Supply and data wires cross a robot joint inside this tube, which turns with the joint's slow output, up to 175° each way, while a motor shaft spins round it at 3,000 rpm. With its front end as datum, it is held in a hub with a 15 mm bore 7.2 mm deep, whose own 12 mm wire passage leads into it; the shaft's 17 mm bore surrounds it from 12.5 to 123.3 mm, a ball bearing of 15 mm bore sits at 123.8 to 127.8 mm, and an encoder ring of 14 mm bore, 4.5 mm wide and fixed by a set screw, starts at 129 mm. The space is dry, loads are only bearing friction and the wires' twist, and 4,500 are needed a year.

The danger is the tube touching the fast shaft. Held only at the hub, it would reach out 126 mm, most of it inside a 17 mm bore. So it is fixed at the front and steadied by the bearing at the rear.

I start from drawn 6061 tube, 16 mm outside and 12 mm inside, and turn only the ends. That leaves 0.5 mm to the shaft all round, and the wires meet no step after the hub.

- Front: 15.04 mm, a press fit in the hub.
- Bearing: 14.98 mm, so the bearing slides on.
- Encoder ring: 13.98 mm, with a 0.5 mm shoulder that sets its height.

The wall under the encoder ring is 1 mm, the thinnest place, so its set screw is tightened lightly. The tube is 133.5 mm long and ends level with the ring.

The part in build123d (millimetres):

```python
"""Large wire tube. Its front end, the datum, lies at Z = -74.5, and its rear end points to +Z."""

from types import SimpleNamespace
from build123d import *

SHOULDER_OFFSET = 140.5
WRIST_OFFSET = 102.5
PITCH = {2: 0.4, 2.5: 0.45, 3: 0.5, 4: 0.7, 6: 1, 8: 1.25}
CLOSE = 0.02  # off a pilot that centres the motor shaft or an encoder ring
TIGHT = 0.04  # on a turned press seat
BREAK = 0.3
FLANGE_LIP = 1
FLANGE_LEDGE = 0.7
BAND_SEAT = 1.2
SLIDER_WALL = 1.2
SLEEVE_HEAD = 2
SLEEVE_SHANK = 1.6
SLEEVE_WALL = 1
CAP_STANDOFF = 30
TIE_POST_INSET = 3
TIE_POST_ASIDE = 3
BEARING_WIDTH, BEARING_SECTION, SEAL_WIDTH = 7, 6, 4  # 68 series
PLATE_DEPTH = 13
PLATE_PILOT = 6
PLATE_LIP = 3
LUG_THICKNESS = 6
PRESSURE_PLATE = 0.76
FRICTION_WASHER = 0.6
WHEEL_THICKNESS = 1.8
BRAKE_STROKE = 3
PIN_CLEAR = 0.8
BRAKE_SPRINGS = 3
CARRIER_SPIGOT = 1.5
FLANGE_PILOT = 3.5
CAM_HUB = 4.5
SOLENOID = (13, 18, 16)
SOLENOID_GAP = 0.2
ENCODER_WIDTH = 4.5
ENCODER_HUB = 2.7
ENCODER_GAP = 0.5
RING_GAP = 1.21
READER = (8, 16, 4.5)
READER_EDGE = 2.5
LARGE = SimpleNamespace(
    name="Large", offset=SHOULDER_OFFSET, rated=83, peak=207, speed=150, ratio=121,
    barrel=120, land=118, front=-64, port=67.5, rim=48, blend=2.5, crease=(-35, -62.3, -57),  # crease: at the sides, under the port, opposite
    top=81, cap_wall=2.5, cap_edge=8, bead=7, cap_circle=92, board=106, board_circle=88, standoff=22,  # the motor's socket hangs over the solenoid
    register=113, register_depth=5.5, circle=100, places=16, screw=4, screw_length=16, washer=(8, 0.8), gap=6.5, keyhole=8.6, twist=8, face_ring=88,
    pockets=(16, 19, 42, 46, 55.5), rib=3, boss=7, pocket_corner=2, channel=13, channel_floor=52, window=(20, 38, 33),
    gear=110, gear_length=24.5, gear_circle=102, gear_screws=12, gear_screw_length=40, gear_pilot=86, gear_ring=92, spline=63, clamp=6, output_seal=92,
    output=85, output_circle=77, output_pairs=8, output_split=90 / 8, output_screw_length=14, cam_screw=2.5, cam_screws=6, cam_hub=30, inner_seal=37,
    carrier=95, carrier_flange=5.5, shoulder=6.5, plate=108, plate_top=41, plate_screw=3, lead_slot=(18, 8),
    stator=85, stack=23, winding=5.5, stator_rim=2.2, stator_bore=63, rotor_bore=51, stack_front=-6,
    journal=30, track=28, shaft_seal=35, shaft_bore=17, tail=25, flats=24, circlip=(23.9, 1.2, 3, 4.4), wheel=46, tooth=5, encoder=36,
    bore_ring=(42.8, 1.5, 2.3), shaft_ring=(29.2, 1.5, 2.3),  # flat snap rings of the fixed bearing: groove, thickness, width
    preload=(35, 41.6, 0.5), preload_free=4, preload_fitted=2, preload_force=75,  # wave spring of the floating bearing: bore, outside, strip
    wave=(26, 35, 0.3), wave_free=2.8, wave_fitted=1, wave_force=45, shim=(25, 35, 0.5),  # nested brake springs, and their DIN 988 shim; the wheel slips at 1.54 N m
    tube=16, tube_bore=12, tube_bearing=(15, 21, 4), ring_seat=14, hub=40, hub_circle=32, bundle=3.8, inlet=28, outlet=38, inlet_net="+48V",
    sockets=dict(J3=(40, 338), J4=(30, 312), J5=(33, 228), J6=(32, 165), J7=(33, 78), J8=(27, 50), J9=(28, 200)))  # radius and angle on the board
SMALL = SimpleNamespace(
    name="Small", offset=WRIST_OFFSET, rated=9.6, peak=34, speed=180, ratio=101,
    barrel=79, land=77, front=-45, port=48, rim=33, blend=2.5, crease=(-25, -42.5, -38),
    top=64, cap_wall=2.2, cap_edge=2.8, bead=5, cap_circle=58, board=69, board_circle=55, standoff=20,
    register=72, register_depth=5.5, circle=62, places=12, screw=3, screw_length=14, washer=(6, 0.6), gap=6, keyhole=6.9, twist=10, face_ring=52.5,
    pockets=(10.5, 12.5, 24.5, 27.3, 34.5), rib=2, boss=6, pocket_corner=1.5, channel=9, channel_floor=33.5, window=(13, 24.2, 17),
    gear=70, gear_length=16, gear_circle=64, gear_screws=8, gear_screw_length=30, gear_pilot=51, gear_ring=56, spline=35, clamp=6, output_seal=56,
    output=50, output_circle=44, output_pairs=4, output_split=15, output_screw_length=14, cam_screw=2, cam_screws=4, cam_hub=22, inner_seal=28,
    carrier=59, carrier_flange=4.5, shoulder=6, plate=70, plate_top=27, plate_screw=2.5, lead_slot=(13, 6),
    stator=50, stack=14, winding=4, stator_rim=1.6, stator_bore=35, rotor_bore=26, stack_front=-7,
    journal=20, track=19, shaft_seal=27, shaft_bore=11, tail=17, flats=16, circlip=(16.2, 1, 2.3, 3.8), wheel=30, tooth=3.5, encoder=24,
    bore_ring=(32.6, 1.2, 1.75), shaft_ring=(19.4, 1.2, 1.75),
    preload=(26.4, 31.6, 0.4), preload_free=3, preload_fitted=1.6, preload_force=50,
    wave=(17.4, 24, 0.15), wave_free=2.4, wave_fitted=0.9, wave_force=11, shim=(17, 24, 1),  # the wheel slips at 0.24 N m
    tube=10, tube_bore=7, tube_bearing=(9, 14, 4.5), ring_seat=8.5, hub=28, hub_circle=20, bundle=2.8, inlet=14, outlet=27, inlet_net="+48V_IN",
    sockets=dict(J3=(26, 338), J4=(27, 318), J5=(21, 228), J6=(19, 165), J7=(18.5, 72), J8=(18, 32), J9=(17.5, 197)))
for m in (LARGE, SMALL):  # stations along the axis, from the output to the cap
    m.floor = m.port - m.register_depth
    m.mate = m.port - m.offset
    m.face = m.mate - m.register_depth
    m.lip = m.mate + FLANGE_LIP
    m.back = m.lip + FLANGE_LEDGE
    m.ring = m.lip + m.gap
    m.out = m.ring - 1
    m.pilot_end = m.out + FLANGE_PILOT
    m.hub_end = m.pilot_end - SEAL_WIDTH - BREAK
    m.cam = m.out + CAM_HUB
    m.nose = m.cam + 4
    m.gear_front = m.ring + m.clamp
    m.gear_back = m.gear_front + m.gear_length
    m.carrier_front = m.gear_back - CARRIER_SPIGOT
    m.seat = m.gear_back + m.carrier_flange
    m.room = m.seat + m.shoulder
    m.seal_front = m.carrier_front + 1
    m.preload_floor = m.seal_front + SEAL_WIDTH + 0.5
    m.front_bearing = m.preload_floor + m.preload_fitted
    m.motor_floor = m.front_bearing + BEARING_WIDTH
    m.winding_top = m.stack_front + m.stack + m.winding
    m.plate_front = m.plate_top - PLATE_DEPTH
    m.plate_lip = m.plate_top - PLATE_LIP
    m.rear_bearing = m.plate_lip - BEARING_WIDTH
    m.carrier_end = m.plate_front + PLATE_PILOT
    m.brake_seat = m.plate_top
    m.wheel_front = m.brake_seat + PRESSURE_PLATE + FRICTION_WASHER
    m.wheel_back = m.wheel_front + WHEEL_THICKNESS
    m.wheel_root = m.wheel - 2 * BRAKE_STROKE
    m.pin_z = m.wheel_front + WHEEL_THICKNESS / 2
    m.solenoid_floor = m.pin_z - SOLENOID[2] / 2 - SOLENOID_GAP
    m.wave_seat = m.wheel_back + FRICTION_WASHER + PRESSURE_PLATE
    m.shim_seat = m.wave_seat + m.wave_fitted + (BRAKE_SPRINGS - 1) * m.wave[2]
    m.clip = m.shim_seat + m.shim[2]
    m.motor_ring = m.clip + m.circlip[1]
    m.clip_groove = (m.clip - 0.1, m.motor_ring)
    m.bore_groove = (m.rear_bearing - m.bore_ring[1] - 0.05, m.rear_bearing + 0.05)
    m.shaft_groove = (m.plate_lip - 0.05, m.plate_lip + m.shaft_ring[1] + 0.05)
    m.lug_top = m.motor_ring + (ENCODER_HUB + ENCODER_WIDTH - READER[2]) / 2  # a reader's middle faces the middle of its magnet rim
    m.lug_height = m.lug_top - m.plate_top
    m.shaft_end = m.motor_ring + ENCODER_WIDTH
    m.tail_bearing = m.shaft_end - m.tube_bearing[2]
    m.output_ring = m.shaft_end + RING_GAP
    m.tube_start = m.face + SLEEVE_HEAD + SLEEVE_SHANK + 0.4
    m.tube_end = m.output_ring + ENCODER_WIDTH
    m.board_z = m.plate_top + m.standoff
    m.cap_seat = m.plate_top + CAP_STANDOFF
    m.ledge = m.land - 2 * (BAND_SEAT + SLIDER_WALL)
    m.bearing = m.journal + 2 * BEARING_SECTION
    m.motor_bearing = (m.journal, m.bearing, BEARING_WIDTH)
    m.hub_boss = m.tube + 4
    m.neck = m.bundle + 2 * SLEEVE_WALL
    m.lead_radius = (m.stator + m.stator_bore) / 4 - 0.75
    m.plate_circle = (m.carrier + m.stator) / 2
    m.reader_radius = m.encoder / 2 + ENCODER_GAP
    m.post_radius = m.wheel / 2 + 3.5
    m.reader_back = m.post_radius + READER_EDGE
    m.lug_inside = m.wheel / 2 + PIN_CLEAR
    m.lug_outside = m.lug_inside + LUG_THICKNESS
    m.brake_radius = m.lug_outside + SOLENOID_GAP
    m.flat = m.carrier / 2 + 0.5  # rear plate and board leave the wires a way past
    m.tie_post = (m.flat - TIE_POST_INSET, TIE_POST_ASIDE)
    m.thread = m.screw_length - m.washer[1] - (m.back - m.face) + 1.5 * PITCH[m.screw] + 0.15


def corners(profile):
    """A profile of (diameter, z) or (diameter, z, chamfer) as plain (radius, z) points."""
    points, out = [Vector(p[0] / 2, p[1]) for p in profile], []
    for k, p in enumerate(profile):
        beside = (points[k - 1], points[(k + 1) % len(points)])
        out += [points[k] + (q - points[k]).normalized() * p[2] for q in beside] if len(p) > 2 else [points[k]]
    return [(p.X, p.Y) for p in out]


def turned(profile, mode=Mode.ADD):
    """Revolves a profile about Z."""
    with BuildSketch(Plane.XZ) as section:
        Polygon(*corners(profile), align=None)
    revolve(section.sketch, Axis.Z, mode=mode)


def round_piece(profile):
    with BuildPart() as piece:
        turned(profile)
    return piece.part


def wire_tube_profile(m):
    """Turned at both ends: a press seat for the hub; a journal, and a seat and shoulder for the output's encoder ring."""
    foot, journal, seat = m.tube_bearing[0] + TIGHT, m.tube_bearing[0] - CLOSE, m.ring_seat - CLOSE
    return [(m.tube_bore, m.tube_start, BREAK), (foot, m.tube_start, BREAK), (foot, m.hub_end + 1), (m.tube, m.hub_end + 1), (m.tube, m.tail_bearing - 2), (journal, m.tail_bearing - 2),
            (journal, m.output_ring), (seat, m.output_ring), (seat, m.tube_end, BREAK), (m.tube_bore, m.tube_end, BREAK)]


m = LARGE

result = round_piece(wire_tube_profile(m))
```
